Four of these hold a ring launcher down on a robot's frame, so four are needed a year.

- The launcher's two upright side plates, 6.35 mm thick, stand on two cross rails 91.4 mm apart. One bracket goes at each crossing, inside the plate.
- Rails: 25.4 mm wide, flat on top.
- Measured from the corner between plate and rail, the plate has 5.5 mm holes 15 and 30 mm up. The rail has the same holes 15 and 30 mm inboard.
- Screws come from outside the plate and from beneath the rail. No tool reaches the inside once the launcher is down.
- The launcher weighs about 10.5 kg, with its centre of mass 250 mm above the rails, and must stand knocks of 5 g fore and aft.

A 5 g knock pushes the launcher with 515 N. Tipping over a 91.4 mm base, that lifts each of two brackets by 515 x 250 / 91.4 / 2 = 704 N.

Stock 38.1 mm angle, 6.35 mm thick, already has the right form, so I saw off 25.4 mm lengths to match the rail and drill them in a jig. The leg bends most at its first screw: 704 N x 11.8 mm over the section left beside the hole gives about 61 MPa, a quarter of what 6061 stands.

With no access inside, nuts are out. All four holes are tapped M5, and 6.35 mm gives nearly eight threads. Both legs have the same hole pattern, so the bracket can't be fitted the wrong way round.

The part in CadQuery (millimetres):

```python
"""Launcher bracket."""

import cadquery as cq

PLATE = 6.35
RAIL_W = 25.4
BRACKET, BRACKET_SCREWS = (38.1, PLATE), (15, 30)  # from the heel, in both legs


def angle_section(wide, high, wall):
    return cq.Workplane("XY").polyline(
        [(0, 0), (wide, 0), (wide, wall), (wall, wall), (wall, high), (0, high)]
    ).close()


bracket = angle_section(BRACKET[0], BRACKET[0], BRACKET[1]).extrude(RAIL_W / 2, both=True)
for leg in ("XZ", "YZ"):
    screws = (
        cq.Workplane(leg)
        .pushPoints([(s, 0) for s in BRACKET_SCREWS])
        .circle(5 / 2)
        .extrude(BRACKET[0], both=True)
    )
    bracket = bracket.cut(screws)

result = bracket
```
